Five keys on the control panel of a robotic mower have to work in the rain. This piece forms them and closes their holes from inside. Datum: the axis of the middle key, z = 0 at the panel's outer face.

- Key holes in the panel, 11.4 mm wide, at (0, 0), (-6, ±20) and (7, ±20). The panel is 2.5 mm thick, and the piece is bonded to its underside.
- A film on the panel, flush with z = 0, has 10 mm holes round the keys.
- Room under the panel: the display ends at x = -15.5 and a foam seal begins at x = 22. Screw bosses, 6.4 mm across, stand at (16, ±35).
- Each key presses a switch on the board at z = -13.4; the switches' height is chosen to suit.
- Fingers must find the keys by touch.
- IPX5, sun, garden dirt.
- 10,000 a year.

One rubber sheet can be key, spring and seal at once. Chloroprene stands weather and bonds well to plastic, and the sheet is pressed in a two-part mould.

- The sheet is 29 × 56 × 1.2 mm, which fits between display, foam and bosses and leaves a bonded border round all five holes.
- The keys are 9.4 mm across, 0.3 mm clear of the film all round. They end 0.9 mm above the panel, with a 0.6 mm bevel round the edge, so a finger feels them.
- Round each key the sheet is thinned from below to a web of 0.5 mm. Between key and hole 1 mm of it is free to flex, so the key moves without pulling at the bond.
- A 5 mm stud in the middle of each key stays at full depth and presses the switch.
- The web is unbroken, so no water passes, even if the film's edge leaks.

The part in build123d (millimetres):

```python
"""Key mat. Five rubber keys, each on a thin web in a sheet that is bonded under the panel. The middle key's axis stands at (161, -64);
z = 0 is the sheet's underside, 3.7 mm below the panel's outer face."""

import math
from build123d import *

DRAFT = 1
KEYS = [(155, -84), (168, -84), (161, -64), (155, -44), (168, -44)]
KEY_D = 9.4
KEY_WELL_D, KEY_WEB = KEY_D + 2, 0.5  # the hole in which each key's web flexes
CUT = Mode.SUBTRACT


def slope(degrees):
    return math.tan(math.radians(degrees))


def span(us, vs):
    return [(us[0], vs[0]), (us[1], vs[0]), (us[1], vs[1]), (us[0], vs[1])]


def outline(points, r=0, grow=0):
    """A closed wire round the points, moved outward by grow, with corners of radius r (one, or one for each)."""
    corners = [Vector(p) for p in points]
    radii = r if isinstance(r, (list, tuple)) else [r] * len(corners)
    hand = math.copysign(1, sum(a.cross(b).Z for a, b in zip(corners, corners[1:] + corners[:1])))
    runs = []
    for k, (corner, radius) in enumerate(zip(corners, radii)):
        come, go = (corner - corners[k - 1]).normalized(), (corners[(k + 1) % len(corners)] - corner).normalized()
        corner += (come + go).cross(Vector(0, 0, hand)) * (grow / (1 + come.dot(go)))
        radius = radius and max(radius + grow * math.copysign(1, hand * come.cross(go).Z), 0.4)
        half = math.acos(max(-1, min(1, come.dot(go)))) / 2
        back, sag = radius * math.tan(half), radius / math.cos(half) - radius
        runs.append([corner - come * back, corner + (go - come).normalized() * sag, corner + go * back] if radius else [corner])
    edges = []
    for run, following in zip(runs, runs[1:] + runs[:1]):
        edges += [Edge.make_three_point_arc(*run)] if len(run) > 1 else []
        edges.append(Edge.make_line(run[-1], following[0]))
    return Wire(edges)


def tiers(points, levels, r=0, on=Plane.XY):
    """A solid through the same outline at several (height, grow)."""
    return Solid.make_loft([outline(points, r, grow).moved(on.offset(z).location) for z, grow in levels], ruled=True)


def block(points, start, end, r=0, grow=0, draft=DRAFT, on=Plane.XY):
    """An outline drawn from start to end, narrowing by the draft."""
    if not draft:
        return Solid.extrude(Face(outline(points, r, grow).moved(on.offset(start).location)), on.z_dir * (end - start))
    return tiers(points, [(start, grow), (end, grow - abs(end - start) * slope(draft))], r, on)


def turned(profile, at=(0, 0), on=Plane.XY):
    """A solid of revolution from its (radius, height) corners."""
    section = Face(Wire.make_polygon([(r, 0, z) for r, z in profile]))
    return Solid.revolve(section, 360, Axis.Z).moved(on.location * Location((at[0], at[1], 0)))


with BuildPart() as mat:
    add(block(span((KEYS[0][0] - 8, KEYS[1][0] + 8), (KEYS[0][1] - 8, KEYS[-1][1] + 8)), 0, 1.2, 3))
    add([turned([(0, 1), (KEY_D / 2, 1), (KEY_D / 2 - 0.1, 4), (KEY_D / 2 - 0.7, 4.6), (0, 4.6)], p) for p in KEYS])
    add([turned([(2.5, 0), (KEY_WELL_D / 2, 0), (KEY_WELL_D / 2 - 0.1, 1.2 - KEY_WEB), (2.6, 1.2 - KEY_WEB)], p) for p in KEYS], mode=CUT)

result = mat.part
```
